Each side of a lift carriage needs a bracket for its two mast rollers. x runs rearward from the rollers' axes, heights count from the carriage's lower edge, y from its middle.

- The carriage is an upright steel plate whose back lies at x -91, up to height 458.
- The rollers have weld-in stubs of 45 mm, with axes at heights 50 and 470. Each roller's middle runs 33 mm outside the bracket's outer face.
- In y there is room from 105 to 157, between chain sheaves and mast flanges. From x 35 rearward it starts at 112, beside a bar that ties the mast.
- Above height 430 a sliding frame comes back to x -72. The mast's rear plate stands at x 64. At full lift a cross plate stops at height 534.

A 3,000 kg roll hangs 518 mm in front of the rollers; the lifting chains pull at x -67. 60 a year.

Roll and chains form a couple 451 mm apart, which the rollers take over 420 mm: 29.4 × 451/420 = 32 kN, or 16 kN at each roller. The roller also stands off to the side, so it twists the bracket with 16 × 45.5 = 730 N·m. That is why the plate is 25 mm thick.

It meets the carriage plate from height 4 to 425, a long weld for a couple that acts over nearly the same height. Above that the edge steps back to x -62, 10 mm behind the sliding frame. The top ends at 528, 6 mm under the cross plate.

The bores keep at least 22 mm of steel around them. Both are bored in one set-up after laser cutting, since rollers out of line would bind in the mast. S355 suits because plate and stubs are all welded.

CAD program (CadQuery, mm):

```python
"""Roller bracket. x is measured from the rollers, y from the middle of its thickness, which stands 137.5 from the carriage's middle."""

import cadquery as cq

MAST_X = 338
MAST_TOP = 1910
LIFT = (-10, 690)  # the carriage's travel, down and up from where it is drawn
TIE_T = 20
STOP_SCREW_L = 40
CARRIAGE_Z = 686
PLATE_X = 222
PLATE_T = 25
PLATE_FOOT = 4
PLATE_BACK = PLATE_X + PLATE_T
BRACKET_T = 25
ROLLER_D, ROLLER_STUB = 88.4, 45
ROLLER_H = (50, MAST_TOP + TIE_T - STOP_SCREW_L - LIFT[1] - ROLLER_D / 2 - CARRIAGE_Z)  # at full lift the upper pair meets stop screws that hang from the mast's cross plate


front, top = PLATE_BACK - MAST_X, ROLLER_H[1] + 58
p = (
    cq.Workplane("XZ")
    .polyline([(front, PLATE_FOOT), (45, PLATE_FOOT), (45, top), (-62, top), (-62, 425), (front, 425)])
    .close()
    .pushPoints([(0, h) for h in ROLLER_H])
    .circle(ROLLER_STUB / 2)
    .extrude(BRACKET_T / 2, both=True)
)
for x, z, r in [(45, PLATE_FOOT, 30), (45, top, 40), (-62, top, 50), (-62, 425, 6)]:
    p = p.edges("|Y").edges(cq.selectors.NearestToPointSelector((x, 0, z))).fillet(r)

result = p
```
